A small gear turns the robot's head. It sits on the shaft of a worm gearmotor and rolls along a fixed acetal sector: module 1, 20 degrees, 48 teeth to the full circle, 3.6 thick. The axes are 31.5 apart.

Measured from the motor's face, the sector lies from 11.2 to 14.8. The 4 mm shaft has a flat, 3.5 across, from 10 to its end at 18. The step where the flat begins can serve as a shoulder. A push-on clip of 11.5 diameter will hold the gear from the free end.

The motor's clutch slips when the head sees 0.6 N m; normal running is 0.35. The gear should be quiet, without grease, in a child's room. 30,000 a year.

Axes 31.5 apart at module 1 make 63 teeth together, so the pinion has 15. I mould it in nylon, which runs quietly and dry against acetal.

It is 6 wide and sits against the shaft's step, so it covers the sector with more than 1 mm to spare on each side. At clutch slip the teeth carry 0.6 / 0.024 = 25 N, or about 24 MPa at the root.

The D bore is 0.04 tighter than the shaft, so the gear does not rattle. Its flat carries the torque, 0.6 / 3.2 = 0.19 N m. The pressure at the flat's edge reaches 190 / (6 x 1.32² / 3), or about 54 MPa. That is high for damp nylon, and the first thing to test.

A ring-shaped groove, 3.8 deep, leaves hub and rim about 1.4 thick, so the teeth shrink evenly. The clip bears on the rim beside it.

The part in FreeCAD (millimetres):

```python
"""Pinion. z = 0 is the end against the shaft's step, 10 from the motor's face; z points to the shaft's free end."""

import math
import FreeCAD as App
import Part
from FreeCAD import Vector

BACKLASH = 0.24
PINION_TEETH = 15
PINION_WIDTH = 6
SHAFT_D = 4
SHAFT_FLAT = 3.5
MODULE = 1


def polar(radius, degrees):
    return Vector(radius * math.cos(math.radians(degrees)), radius * math.sin(math.radians(degrees)), 0)


def turned(*points):
    """A profile of (radius, height) points, revolved about Z."""
    corners = [Vector(r, 0, z) for r, z in points]
    profile = Part.Face(Part.makePolygon(corners + corners[:1]))
    return profile.revolve(Vector(0, 0, 0), Vector(0, 0, 1), 360)


def teeth(count, module):
    """The outline of involute teeth, 20 degrees; tooth 0 points along X."""
    pitch = module * count / 2
    base, root, tip = pitch * math.cos(math.radians(20)), pitch - 1.25 * module, pitch + module
    involute = lambda r: math.degrees(math.sqrt((r / base) ** 2 - 1) - math.acos(base / r))
    half = lambda r: math.degrees((math.pi * module - BACKLASH) / 4 / pitch) + involute(pitch) - involute(max(r, base))
    low, step, edges = max(base, root), 360 / count, []
    for k in range(count):
        sides = []
        for side in (-1, 1):
            flank = [polar(r, k * step + side * half(r)) for r in (low, (low + tip) / 2 - 0.15, tip)]
            rise = [Part.LineSegment(polar(root, k * step + side * half(root)), flank[0]).toShape()] if root < base else []
            rise.append(Part.Arc(*flank).toShape())
            sides.append(rise)
        edges += sides[0]
        edges.append(Part.LineSegment(*(polar(tip, k * step + side * half(tip)) for side in (-1, 1))).toShape())
        edges += reversed(sides[1])
        edges.append(Part.LineSegment(polar(root, k * step + half(root)), polar(root, (k + 1) * step - half(root))).toShape())
    return Part.Wire(edges)


def plain_pinion(module):
    pinion = Part.Face(teeth(PINION_TEETH, module)).extrude(Vector(0, 0, PINION_WIDTH))
    # D bore: the flat carries the torque
    bore = Part.makeCylinder(SHAFT_D / 2 - 0.02, PINION_WIDTH)
    flat = Part.makeBox(2, SHAFT_D, PINION_WIDTH, Vector(SHAFT_FLAT - SHAFT_D / 2 - 0.02, -SHAFT_D / 2, 0))
    return pinion.cut(bore.cut(flat))


pinion = plain_pinion(MODULE)
pinion = pinion.cut(turned((3.5, 2.2), (4.8, 2.2), (4.9, PINION_WIDTH), (3.4, PINION_WIDTH)))

result = pinion
Part.show(result)
```
